- Insulates the soldered joints on a servo motor's coil board and leads three phase wires past the brake.
- Datum: rear face of the board, rearward positive.
- Board: ring 86 mm outside, 53 mm bore, 1.6 thick. Wire ends stand 1 mm above it.
- Phase leads: 1.8 mm, leaving the board 41 mm from the axis at 81, 90 and 99°.
- Earthed housing round it: 89 mm bore.
- Brake: 76 mm across, front face at +4.4. Its turning disc lies between +7.4 and +12.4; the leads must be held until they are past it.
- Mains voltage, about 106 °C, flame rating V0. Varnished together with the winding.
- 20,000 a year.

The board's edge sits 1.5 mm from an earthed bore, so the guide is a plastic channel turned over the board. I mould it in glass-filled PBT V0 and glue it on.

The lid is 1.5 mm thick and starts 1.8 mm above the board, clear of the 1 mm wire ends; its top, at 3.3, stays 1.1 mm off the brake. The skirt reaches 3.6 mm down, 2 mm beyond the board's far face, to cover its edge. With a 1.1 mm wall the skirt is 88.6 mm across, which leaves under 0.2 mm a side in the bore. The gate is therefore on the skirt's end face, where its stub cannot touch the housing.

Three tubes carry the leads to 12.5 mm, just past the disc. Their bore is 2.05 mm at the end, widening inward to ease threading, and they pass the brake with about 0.8 mm to spare.

The part in CadQuery (millimetres):

```python
"""Lead guide. Covers the coil board's joints and its edge. Three tubes carry the phase leads past the brake's disc."""

from math import cos, radians, sin, tan
import cadquery as cq

PHASE_LEAD_D = 1.8
DRAFT = 1
COIL_BOARD_D = 86
COIL_BOARD_BORE = 53
LEAD_PAD_CIRCLE = 82
LEAD_PAD_ANGLES = {"U": 81, "V": 90, "W": 99}
GUIDE_WALL, GUIDE_LID, GUIDE_ROOM, GUIDE_SKIRT, GUIDE_PLAY = 1.1, 1.5, 1.8, 3.6, 0.1
GUIDE_TUBE_BORE, GUIDE_LENGTH = PHASE_LEAD_D + 0.25, 12.5


def lean(depth, angle=DRAFT):
    return depth * tan(radians(angle))


def polar(radius, angle):
    return radius * cos(radians(angle)), radius * sin(radians(angle))


def on_circle(diameter, angles):
    return [polar(diameter / 2, a) for a in angles]


def half_section(*points):
    """The outline to revolve about Z, through points (r, z) or (r, z, corner radius)."""
    outline = [p[:2] for p in points]
    section = cq.Sketch().polygon(outline + outline[:1])
    for r, z, radius in (p for p in points if len(p) == 3):
        section = section.reset().vertices(cq.selectors.NearestToPointSelector((r, z, 0))).fillet(radius)
    return section.reset()


bore, skirt, lid = COIL_BOARD_BORE / 2, COIL_BOARD_D / 2 + GUIDE_PLAY, GUIDE_ROOM + GUIDE_LID
way, taper = GUIDE_TUBE_BORE / 2, lean(GUIDE_LENGTH - GUIDE_ROOM, 0.6)

section = half_section(
    (bore + lean(lid), 0), (bore + GUIDE_WALL, 0), (bore + GUIDE_WALL + lean(lid), GUIDE_ROOM, 0.4), (skirt, GUIDE_ROOM, 0.4),
    (skirt + lean(GUIDE_ROOM + GUIDE_SKIRT), -GUIDE_SKIRT), (skirt + GUIDE_WALL + lean(lid + GUIDE_SKIRT), -GUIDE_SKIRT),
    (skirt + GUIDE_WALL, lid, 0.6), (bore, lid))

tube = cq.Solid.makeCone(way + GUIDE_WALL + taper, way + GUIDE_WALL, GUIDE_LENGTH - lid, pnt=cq.Vector(0, 0, lid))
tube_bore = cq.Solid.makeCone(way + taper, way, GUIDE_LENGTH - GUIDE_ROOM, pnt=cq.Vector(0, 0, GUIDE_ROOM))
leads = cq.Workplane("XY").pushPoints(on_circle(LEAD_PAD_CIRCLE, LEAD_PAD_ANGLES.values()))

guide = (
    cq.Workplane("XZ")
    .placeSketch(section)
    .revolve(360, (0, 0, 0), (0, 1, 0))
    .union(leads.eachpoint(lambda loc: tube.moved(loc), True))
    .cut(leads.eachpoint(lambda loc: tube_bore.moved(loc), True))
)

result = guide
```
